Our pool robot sucks dirt through an inlet in its belly. Just behind the inlet we need a yielding barrier that stops dirt from slipping past underneath. It must reach down to within 5 mm of the pool floor without touching it, and give way over a stone or a drain cover.

Take the belly's underside as datum; it runs 14 mm above the pool floor. The belly is 3 mm thick and has a straight slot for this part, 180 mm long and 2 mm wide. Inside the robot there is 4 mm free to each side of the slot's centreline. The part is fitted from inside and has to stay put when it is dragged either way. Expect chlorinated water, sand and rough plaster. We need 30,000 a year.

The barrier has the same section along its whole length and must bend, so I extrude it in TPE and cut it to 179.6 mm, just short of the slot.

The lip hangs 10 mm under the belly and ends 4 mm above the floor. It is 1 mm thick at the tip and 1.8 mm further up, so it bends near its end first and stands straight against the water.

The same section holds it. A head 7 mm wide and 2 mm high lies on the belly inside, within the 8 mm that is free. The neck is 2.1 mm thick and sits tight in the 2 mm slot. Under the belly a barb widens to 3.2 mm. Pulled down through the slot, the barb squeezes together, springs out and catches, so there is no screw to rust and a worn lip can be pulled out and replaced.

The part in OpenSCAD (millimetres):

```openscad
// Scraper. The origin lies on the pool floor, under the middle of the slot; the belly's underside is at z = 14.

$fn = 96;

WALL = 3;
BELLY_Z = 14;
SCRAPER_L = 180;

// Half outline in y and z, drawn along x
HALF = [
    [0.5, 4],
    [0.9, BELLY_Z - 3],
    [1.6, BELLY_Z - 0.1],
    [1.05, BELLY_Z - 0.1],
    [1.05, BELLY_Z + WALL],
    [3.5, BELLY_Z + WALL],
    [3.5, BELLY_Z + WALL + 2]
];

// A half outline and its mirror image about the second axis.
function both_sides(points) = concat(
    points,
    [for (i = [len(points) - 1 : -1 : 0]) if (points[i][0] != 0) [-points[i][0], points[i][1]]]
);

module scraper() {
    rotate([90, 0, 90])
        linear_extrude(height = SCRAPER_L - 0.4, center = true)
            polygon(both_sides(HALF));
}

scraper();
```
